This shell is the lower half of a robot vacuum's floating front bumper; it moves 3 mm back and 2.5 mm to each side, and takes indoor knocks of 0.17 J. Measured from the centre line (x), drive axle (y, forward) and floor (z), it hangs from a cap with screw bosses ending at z 65, at x ±38 and ±135, y 145.5, and continues the cap's outline there: half width 167.5, front 161, corner radius 11.5. Behind it stands a frame with its front at y 148.05 at z 25, leaning out to 148.4 at z 65 (between x ±144 only up to z 42), flanks at x ±160.9 (only from z 52 up) and underside at z 25; fixed shells end at y 66.5, a brush guard below reaches z 21.7, a spring-loaded slider offers a slot at y 151.35 to 153.35, x ±13, under a roof at z 33.7, and switch levers at x ±134, z 43 to 47, go from y 149.3 to 148.25 at full travel; 200,000 are needed a year.

The shell has to take knocks, slide freely and work two switches, so I mould it in PC-ABS with a 3 mm wall. The wall leans in 3.5° toward the floor, which also frees it from the mould.

- **Lower edge:** it turns inward about 5 mm along the front as a 2.5 mm lip. At z 22 to 24.5 it passes under the frame and over the guard.
- **Flanks:** they end at y 70, which leaves 0.5 mm after the full stroke.
- **Screws:** four shelves, 10 wide and 2.5 thick, meet the cap's bosses. They are undercut, so each needs a side core; the rest draws straight.
- **Slider:** a 1.7 mm rib stands in its slot. It is 33 long, because 26 plus 2.5 of sway each way needs 31.
- **Switches:** a rib at each lever starts about 1.7 mm in front of it. After about 3 mm it has pressed the lever flat and meets the frame, so the frame takes the knock. Each rib runs on to y 157.5, so that it joins the leaning front wall up to its top; ended at y 157, its top 2 mm would stand up to 0.15 mm clear of the wall, a slit too thin to mould.

The model, in CadQuery:

```python
"""Bumper."""

import math
import cadquery as cq

SKIN = 3.0
WALL = 2.5
DRAFT = 0.5
CLEAR_D = 3.2
SWITCH_W = 5.8
HALF_WIDTH = 167.5
FRONT_Y = 161
SILL_Z = 22
SEAM_Z = 65
SIDE_LEAN = 3.5
SILL_R = 3.5
CORNER_R = 11.5
SPLIT_Y = 66.5
BUMP = 3
SWAY = 2.5
FRONT_WALL_Z = 42
BUMPER_Y0 = SPLIT_Y + BUMP + 0.5
LIP_X, LIP_STEP, LIP_Y, RIB_Y = 161.8, (160.5, 138), 150.5, 151.05
FRONT_SWITCH = (134, 143)
SLIDER_X = 13
SLIDER_Z = 35.2
SLIDER_RIB = (151.5, 153.2)
BUMPER_SCREW_XS, BUMPER_SCREW_Y = (-135, -38, 38, 135), 145.5  # in line with the cap's bosses


def slope(height, angle=DRAFT):
    return height * math.tan(math.radians(angle))


def block(x0, x1, y0, y1, root, tip):
    """A drafted rectangular extrusion."""
    return (
        cq.Workplane("XY", origin=((x0 + x1) / 2, (y0 + y1) / 2, root))
        .rect(x1 - x0, y1 - y0)
        .extrude(tip - root, taper=DRAFT)
    )


def front_body(inset, root, tip, radius):
    """The leaning front plan from height root down to tip, its outer edges rounded there."""
    x, y, r = HALF_WIDTH - inset, FRONT_Y - inset, CORNER_R - inset
    return (
        cq.Workplane("XY", origin=(0, 0, root))
        .moveTo(-x, 40)
        .lineTo(x, 40)
        .lineTo(x, y - r)
        .tangentArcPoint((x - r, y), relative=False)
        .lineTo(-x + r, y)
        .tangentArcPoint((-x, y - r), relative=False)
        .close()
        .extrude(tip - root, taper=SIDE_LEAN)
        .faces("<Z")
        .edges("not <Y")
        .fillet(radius)
    )


def bumper_shelf(x):
    """The shelf that takes one of the cap's screws, with draft below for its slide."""
    y = BUMPER_SCREW_Y - 4
    return (
        cq.Workplane("YZ", origin=(x - 5, 0, 0))
        .polyline([
            (y, SEAM_Z),
            (y, SEAM_Z - WALL),
            (BUMPER_SCREW_Y + 3, SEAM_Z - WALL),
            (FRONT_Y - 1.5, SEAM_Z - WALL - 0.2),
            (FRONT_Y - 1.5, SEAM_Z),
        ])
        .close()
        .extrude(10)
    )


bumper = front_body(0, SEAM_Z, SILL_Z, SILL_R)
bumper = bumper.cut(front_body(SKIN - slope(1, SIDE_LEAN), SEAM_Z + 1, SILL_Z + WALL, 0.5))
bumper = bumper.cut(block(-180, 180, 0, BUMPER_Y0 + slope(SEAM_Z), 0, SEAM_Z + 1))

x, step = LIP_STEP
opening = (
    cq.Workplane("XY", origin=(0, 0, SILL_Z - 1))
    .polyline([
        (-LIP_X, 60), (LIP_X, 60), (LIP_X, step), (x, step),
        (x, LIP_Y), (-x, LIP_Y), (-x, step), (-LIP_X, step),
    ])
    .close()
    .extrude(5)
    .edges("|Z and >Y")
    .fillet(2)
)
bumper = bumper.cut(opening)

# The rib that presses a front switch is also the stop beside it; it reaches into the leaning wall up to its top
x = FRONT_SWITCH[0]
rib = block(x - 1.1, x + 1.1, RIB_Y, FRONT_Y - 3.5, SILL_Z + WALL, FRONT_WALL_Z + SWITCH_W)
bumper = bumper.union(rib).union(rib.mirror("YZ"))
bumper = bumper.union(
    block(-SLIDER_X - SWAY - 1, SLIDER_X + SWAY + 1, *SLIDER_RIB, SILL_Z + WALL, SLIDER_Z - 2.2)
)

for x in BUMPER_SCREW_XS:
    bumper = bumper.union(bumper_shelf(x))
bumper = bumper.cut(
    cq.Workplane("XY", origin=(0, 0, SEAM_Z - 4))
    .pushPoints([(x, BUMPER_SCREW_Y) for x in BUMPER_SCREW_XS])
    .circle(CLEAR_D / 2)
    .extrude(4)
)

result = bumper
```
